With a gloved hand, users turn this knob a quarter turn to latch an incubator's inner glass door.

- The datum is the pane's outer face, at the knob's axis.
- A bearing plate ends 2 mm in front of the datum. Its bore tapers from 8.45 mm there to 8.2 mm at its end, 11 mm behind, where an O-ring seals on an 8 mm stem.
- From behind, a 3.5 × 13 mm tapping screw in the stem's end, with a 12 mm washer, holds the knob in the plate.
- An arc slot in the plate, 3.4 mm wide at 20 mm radius, runs from right of the axis (latched) to below it.
- When latched, the knob must reach left behind a fixed bracket, 45.5 to 58.5 mm from the axis. The bracket bears 6 mm in front of the datum, with 60 N.
- Turning takes 0.8 N·m.
- A magnet, 13 × 4 mm, must come within 1 mm of the outer door's steel liner, 21.5 mm in front of the datum. Beyond 12 mm, only a 21 mm radius is free.
- Damp air, ethanol, 180 °C.
- 1,500 a year.

Grip, bolt, stem and stop peg are one injection moulding in PPS-GF40, which bears the 180 °C cycle and ethanol.

The bolt is 3.7 mm thick. With 0.3 mm of play over the plate, that fills the space up to the bracket. It reaches 57 mm from the axis and so laps the bracket by 11.5 mm. At the edge of the 46 mm disc it is 16 mm wide, and 60 N × 28 mm over about 35 mm³ gives 48 MPa. That is safe when cold; creep at 180 °C must be tested.

A bar about 38 mm long and 16.5 mm wide gives a glove something to turn: 800 / 38 = 21 N at each end. The grip is hollow behind, with side walls of about 2.2 mm, so it cools without deep sink marks.

The stem tapers from 8.55 to 8 mm, which frees it from the mould and follows the bore. A 3 mm peg runs in the arc slot. The magnet sits in a pocket 3 mm deep and stands out 1 mm, which leaves 0.5 mm to the liner.

The model, in FreeCAD:

```python
"""Knob, as latched.

The origin is on the knob's axis, 2.3 mm in front of the pane's outer face:
2 mm of bearing plate and 0.3 mm of play. z points away from the pane, and
the bolt points to -x, which is left as the user sees it.
"""

import FreeCAD as App
import Part
from FreeCAD import Vector
from math import radians, sqrt, tan

KNOB_D = 46
BOLT_L = 57
BOLT_W = 16
BOLT_T = 3.7
PLATE_T, SPIGOT_L, STEM_D, PEG_R, PLAY = 2, 11, 8, 20, 0.3
GRIP_H, MAGNET_D, MAGNET_T, MAGNET_OUT = 17.7, 13, 4, 1
LEAD_SLOPE = tan(radians(20))
STEM_LEAD = 0.9
KNOB_WALL, BLEND = 2.2, 1  # inside corners are rounded by about half a wall


def disc(d, z0, z1):
    return Part.makeCylinder(d / 2, z1 - z0, Vector(0, 0, z0))


def cone(d0, d1, z0, z1):
    return Part.makeCone(d0 / 2, d1 / 2, z1 - z0, Vector(0, 0, z0))


def roots(part, z):
    """The edges where bosses and steps stand on the flat faces at this height."""
    return [edge for face in part.Faces
            if face.BoundBox.ZMin > z - 0.1 and face.BoundBox.ZMax < z + 0.1
            for wire in face.Wires if not wire.isSame(face.OuterWire)
            for edge in wire.Edges]


def knob_body(inset):
    height = GRIP_H - 2 * inset
    radius = 19.4 - inset
    body = Part.makeCone(radius, radius - height * tan(radians(1.5)), height)

    # flanks: they leave the bar grip
    x, z = 8.4 - inset, 6 - inset
    corners = [(x, z), (KNOB_D, z), (KNOB_D, GRIP_H), (8.2 - inset, GRIP_H), (x, z)]
    profile = Part.makePolygon([Vector(px, -KNOB_D, pz) for px, pz in corners])
    flank = Part.Face(profile).extrude(Vector(0, 2 * KNOB_D, 0))
    inner = [e for e in flank.Edges
             if abs(e.CenterOfMass.x - x) < 0.01 and abs(e.CenterOfMass.z - z) < 0.01]
    flank = flank.makeFillet(BLEND + inset, inner)
    body = body.cut(flank).cut(flank.mirror(Vector(0, 0, 0), Vector(1, 0, 0))).removeSplitter()

    if inset:
        # the curved edges above the rim and the straight ones along the top
        rounded = [e for e in body.Edges
                   if e.BoundBox.ZMin > 1
                   and (not isinstance(e.Curve, Part.Line) or e.BoundBox.ZMin > height - 0.1)]
        body = body.makeFillet(BLEND, rounded)
    return body


def plan(inset, z):
    """Outline of the round plate and the bolt, moved inwards by inset."""
    r_disc, half_w = KNOB_D / 2 - inset, BOLT_W / 2 - inset
    r_blend, r_corner = BLEND + inset, 3 - inset
    x_end = -BOLT_L + inset

    # centres of the blend between disc and bolt, and of the bolt's corner
    reach = KNOB_D / 2 + BLEND
    by = BOLT_W / 2 + BLEND
    bx = -sqrt(reach**2 - by**2)
    cx, cy = -BOLT_L + 3, BOLT_W / 2 - 3

    on_disc = (bx * r_disc / reach, by * r_disc / reach)
    ux, uy = -bx / reach, -by / reach - 1
    length = sqrt(ux**2 + uy**2)
    on_blend = (bx + r_blend * ux / length, by + r_blend * uy / length)
    on_corner = (cx - r_corner * sqrt(0.5), cy + r_corner * sqrt(0.5))

    def up(x, y):
        return Vector(x, y, z)

    def low(x, y):
        return Vector(x, -y, z)

    edges = [
        Part.Arc(low(*on_disc), up(r_disc, 0), up(*on_disc)),
        Part.Arc(up(*on_disc), up(*on_blend), up(bx, half_w)),
        Part.LineSegment(up(bx, half_w), up(cx, half_w)),
        Part.Arc(up(cx, half_w), up(*on_corner), up(x_end, cy)),
        Part.LineSegment(up(x_end, cy), low(x_end, cy)),
        Part.Arc(low(x_end, cy), low(*on_corner), low(cx, half_w)),
        Part.LineSegment(low(cx, half_w), low(bx, half_w)),
        Part.Arc(low(bx, half_w), low(*on_blend), low(*on_disc)),
    ]
    return Part.Wire([e.toShape() for e in edges])


stem, ceiling = PLATE_T + SPIGOT_L + 2 * PLAY, GRIP_H - 2 * KNOB_WALL

# plate and bolt with 1 degree of draft and a 1 mm chamfer around the top
draft = tan(radians(1))
part = Part.makeLoft([
    plan(0, 0),
    plan((BOLT_T - 1) * draft, BOLT_T - 1),
    plan(BOLT_T * draft + 1, BOLT_T),
], True, True)

part = part.fuse(knob_body(0)).removeSplitter()
part = part.makeFillet(BLEND, roots(part, BOLT_T))
part = part.cut(knob_body(KNOB_WALL)).removeSplitter()

# stem, its lead-in and the stop peg
part = part.fuse(cone(STEM_D, STEM_D + 0.55, STEM_LEAD - stem, ceiling)).removeSplitter()
part = part.makeChamfer(BLEND / 2, roots(part, ceiling))
part = part.fuse(cone(STEM_D - 2 * STEM_LEAD * LEAD_SLOPE, STEM_D, -stem, STEM_LEAD - stem)).removeSplitter()
part = part.cut(cone(2.9, 2.4, -stem, GRIP_H - 4))
part = part.fuse(disc(3, -PLATE_T, 0).translated(Vector(PEG_R, 0, 0))).removeSplitter()
part = part.cut(disc(MAGNET_D + 0.1, GRIP_H + MAGNET_OUT - MAGNET_T, GRIP_H))

result = part.removeSplitter()
Part.show(result)
```
